- Under the sheet-metal cover of a chain drive, one side of the lid needs a support that it can also be screwed down to.
- Below: a 15 mm steel head plate, whose top face is the datum. The plate's edge is 16 mm from the support's axis.
- Above: the lid's underside, 69 mm over the datum. An M6 × 16 screw comes down through 5 mm of washer and lid.
- To the sides, measured from the axis: the chain's links pass at 15 mm, and the cover's wall stands at 19 mm.
- It carries only the screw's pull and part of the weight of the lid and a 2 kg camera.
- Damp air, chain grease, -25 to 50 °C. 40 a year.

The load is trivial, so room and welding decide the shape. A piece of 16 mm round S355 bar, sawn to 69 mm, stands on the head plate and is welded round its foot.

At 8 mm radius it clears the chain by 7 mm and the cover's wall by 11 mm. It also leaves 8 mm of plate between its foot and the plate's edge, enough for the weld bead. Round bar needs no turning to any particular angle before welding.

The top is tapped M6, 14 mm deep, with the drill going 4 mm further. The screw reaches 11 mm down, so it clamps the lid before it runs out of thread. About 5 mm of steel remains round the thread.

The part in build123d (millimetres):

```python
"""Cover post."""

from build123d import *

COL_TOP = 3775
HEAD_T = 15
HEAD_TOP = COL_TOP + HEAD_T
COVER_TOP = 3862
LID_T = 3
RAIL_H = COVER_TOP - LID_T - HEAD_TOP
COVER_POST_D = 16
COVER_POST_TAP_L = 14
UP = (Align.CENTER, Align.CENTER, Align.MIN)
CUT = Mode.SUBTRACT


def rounds(*steps):
    """Cylinders about z, each as (diameter, from, to)."""
    return [Solid.make_cylinder(d / 2, z1 - z0, Plane.XY.offset(z0)) for d, z0, z1 in steps]


with BuildPart() as part:
    Cylinder(COVER_POST_D / 2, RAIL_H, align=UP)
    add(rounds((6, RAIL_H - COVER_POST_TAP_L, RAIL_H), (5, RAIL_H - COVER_POST_TAP_L - 4, RAIL_H)), mode=CUT)  # M6

result = part.part
```
